In a small draw latch, a pressed lever pulls a wire loop over a hook. This part joins lever and loop, and lets the loop swing by about 120 degrees.

Positions are from the middle of the part, along its axis.
- The lever has two side walls 0.8 mm thick, 18.4 mm apart over their outsides, each with a 4.6 mm hole on the axis.
- The loop is 2.2 mm stainless wire. Its two straight legs are 23 mm apart, cross the axis at right angles and must be held fast. Their ends can be upset to heads of 3.2 mm.
- The loop pulls with 160 N, shared by both legs.
- Fingers touch the ends. The latch lives outdoors and is seen.
- 20,000 a year.

The part is a plain bearing and a wire anchor in one. Brass C260 runs well in the stainless lever and is easy to drill; nickel plating gives it the latch's colour.

It is 4.5 mm in diameter, which leaves 0.1 mm of play in the lever's holes. Each leg pulls 80 N, 2.7 mm outside the middle of the lever's wall. That bends the pin with 216 N mm, or 24 MPa.

Two 2.3 mm cross holes at 11.5 mm from the middle take the legs, with 1.1 mm of brass either side. They start 1.15 mm outside the lever, so the loop swings clear of it. The wire's upset ends bear on the back of the pin.

At 28 mm long, the pin keeps 1.35 mm beyond each hole. The blank is cut from wire, and a header rounds its ends to 1.2 mm for the fingers. The holes are then drilled in a jig.

CAD program (FreeCAD, mm):

```python
"""Cross pin. It lies along x and turns in the lever; the loop's legs pass through its ends."""

import FreeCAD as App
import Part
from FreeCAD import Vector

CROSS_D = 4.5
CROSS_LENGTH = 28
CROSS_R = 1.2
HOLE_PLAY = 0.1
WIRE = 2.2
LOOP_X = 11.5

pin = Part.makeCylinder(
    CROSS_D / 2, CROSS_LENGTH, Vector(-CROSS_LENGTH / 2, 0, 0), Vector(1, 0, 0)
)
rims = [e for e in pin.Edges if isinstance(e.Curve, Part.Circle)]
pin = pin.makeFillet(CROSS_R, rims)

holes = [
    Part.makeCylinder(
        (WIRE + HOLE_PLAY) / 2, 2 * CROSS_D, Vector(x, -CROSS_D, 0), Vector(0, 1, 0)
    )
    for x in (LOOP_X, -LOOP_X)
]

result = pin.cut(holes)
Part.show(result)
```
